In a spring-applied holding brake, this part houses the 24 V coil and the springs and attracts the armature, a steel ring 88 mm outside and 38 inside, across a 0.2 mm gap. The coil has 1,120 turns of 0.28 mm wire. Six springs, 6 mm across and 13.2 mm long when they press, push the armature away with 324 N when it is fully drawn in. Measured from the pole face, the three pads on the motor's rear bracket may lie up to 25 mm behind. They carry this part and leave 5 mm behind it for leads. The bracket also offers a centring ring 41.9 mm across and 4.5 high above the pads, and three M4 screws on a 76 mm circle, one through each pad. Three more M4 screws come from the front on the same circle, midway between those, and clamp 7 mm spacers onto the pole face. A bearing 35 mm across must pass through the middle at assembly. The brake holds up to 6.7 N m, and 10,000 are built a year.

The part is a magnet yoke first, so it is mild steel, turned from hollow bar, with both pole faces ground in one plane. It matches the armature at 88 mm outside, and its 37 mm bore lets the bearing through.

The coil well runs from 50 to 67 mm across and is 18.5 mm deep. 1,120 turns of 0.28 mm wire, 0.31 over its enamel, need about 108 mm² if laid square, and the well leaves some 129 mm² after insulation. Its floor is 4.5 mm thick. At 324 N of pull the narrowest steel, the 4 mm between centring bore and well, carries about 1.2 T, still below saturation.

The springs sit in pockets 6.5 mm wide and 13 deep in the outer pole. They share the 76 mm circle with the six threads, 30° from each, so no hole meets another. All threads are blind. A 3 mm hole in the well's floor lets the leads out behind. Zinc keeps rust off.

The part in build123d (millimetres):

```python
"""Brake body. z = 0 is the rear face, which lies on the bracket; the pole face is at z = 23."""

from math import acos, cos, radians, sin, tan
from build123d import *

LEAD = 0.5  # lead-in chamfers
PITCH = {2: 0.4, 2.5: 0.45, 3: 0.5, 4: 0.7, 6: 1, 8: 1.25}
BRAKE_D = 88
BRAKE_BORE = 37
BRAKE_T = 23
BRAKE_PILOT = 42
BRAKE_PILOT_L = 4.5
BRAKE_CIRCLE, BRAKE_CLOCK, BRAKE_TAP, LEAD_HOLE = 76, 15, 9.5, 3
WELL_ID = 50
WELL_OD = 67
WELL_DEPTH = 18.5
SPRINGS = 6
SPRING_HOLE = 6.5
SPRING_DEPTH = 13


def polar(r, angle):
    return (r * cos(radians(angle)), r * sin(radians(angle)))


def circle_of(d, count, first):
    return [polar(d / 2, first + k * 360 / count) for k in range(count)]


def outline(points):
    """The face inside a list of corners, which are rounded where they have a radius."""
    edges, ends = [], []
    for before, (x, y, *r), after in zip([points[-1], *points], points, [*points[1:], points[0]]):
        corner = Vector(x, y)
        if r and r[0]:
            back, on = ((Vector(*p[:2]) - corner).normalized() for p in (before, after))
            half = acos(back.dot(on)) / 2
            start, end = (corner + way * (r[0] / tan(half)) for way in (back, on))
            edges.append(Edge.make_three_point_arc(start, corner + (back + on).normalized() * (r[0] / sin(half) - r[0]), end))
            ends.append((start, end))
        else:
            ends.append((corner, corner))
    edges += [Edge.make_line(a[1], b[0]) for a, b in zip(ends, [*ends[1:], ends[0]]) if (a[1] - b[0]).length > 1e-6]
    face = Face(Wire(edges))
    return face if face.normal_at().Z > 0 else -face


def section(profile):
    """Half a section through the z axis, to be revolved."""
    return Plane.XZ * outline(profile)


def rod(d, start, end, d_end=None):
    """A cylinder or cone on the z axis between two heights."""
    plane = Plane((0, 0, start), z_dir=(0, 0, end - start))
    return Solid.make_cone(d / 2, d_end / 2, abs(end - start), plane) if d_end else Solid.make_cylinder(d / 2, abs(end - start), plane)


def tube(outer, inner, start, end, edge=0):
    """The profile of a ring, with its edges broken where edge is given."""
    o, i = outer / 2, inner / 2
    if not edge:
        return [(i, start), (o, start), (o, end), (i, end)]
    return [(i + edge, start), (o - edge, start), (o, start + edge), (o, end - edge), (o - edge, end), (i + edge, end), (i, end - edge), (i, start + edge)]


def drill_depth(size, depth):
    """To the full diameter of the drill under a blind thread."""
    return depth + 2 * PITCH[size]


def tapped(size, depth, face=0, way=-1):
    """A blind tapped hole, plain at its major diameter, and the drilled hole under it."""
    core, deep = (size - PITCH[size]) / 2, drill_depth(size, depth)
    profile = [(0, 0), (size / 2, 0), (size / 2, depth), (core, depth), (core, deep), (0, deep + core * tan(radians(20)))]
    return Solid.revolve(section([(r, face + way * z) for r, z in profile]), 360, Axis.Z)


SPACERS = circle_of(BRAKE_CIRCLE, 3, BRAKE_CLOCK)
BRAKE_MOUNTS = circle_of(BRAKE_CIRCLE, 3, BRAKE_CLOCK + 60)
SPRING_SEATS = circle_of(BRAKE_CIRCLE, SPRINGS, BRAKE_CLOCK + 30)
BRAKE_LEADS = (0, (WELL_ID + WELL_OD) / 4)
BRAKE_OUTSIDE = [(BRAKE_D / 2 - LEAD, 0), (BRAKE_D / 2, LEAD), (BRAKE_D / 2, BRAKE_T - LEAD), (BRAKE_D / 2 - LEAD, BRAKE_T)]
BRAKE_INSIDE = [(BRAKE_PILOT / 2 + LEAD, 0), (BRAKE_PILOT / 2, LEAD), (BRAKE_PILOT / 2, BRAKE_PILOT_L + 0.5), (BRAKE_BORE / 2, BRAKE_PILOT_L + 0.5), (BRAKE_BORE / 2, BRAKE_T)]
WELL_FLOOR = BRAKE_T - WELL_DEPTH

with BuildPart() as body:
    revolve(section(BRAKE_OUTSIDE + BRAKE_INSIDE[::-1]), Axis.Z)
    revolve(section(tube(WELL_OD, WELL_ID, WELL_FLOOR, BRAKE_T)), Axis.Z, mode=Mode.SUBTRACT)
    with Locations(*SPRING_SEATS):
        add(rod(SPRING_HOLE, BRAKE_T - SPRING_DEPTH, BRAKE_T), mode=Mode.SUBTRACT)
    with Locations(*SPACERS):
        add(tapped(4, BRAKE_TAP, BRAKE_T), mode=Mode.SUBTRACT)
    with Locations(*BRAKE_MOUNTS):
        add(tapped(4, BRAKE_TAP, 0, 1), mode=Mode.SUBTRACT)
    with Locations(BRAKE_LEADS):
        Hole(LEAD_HOLE / 2)

result = body.part
```
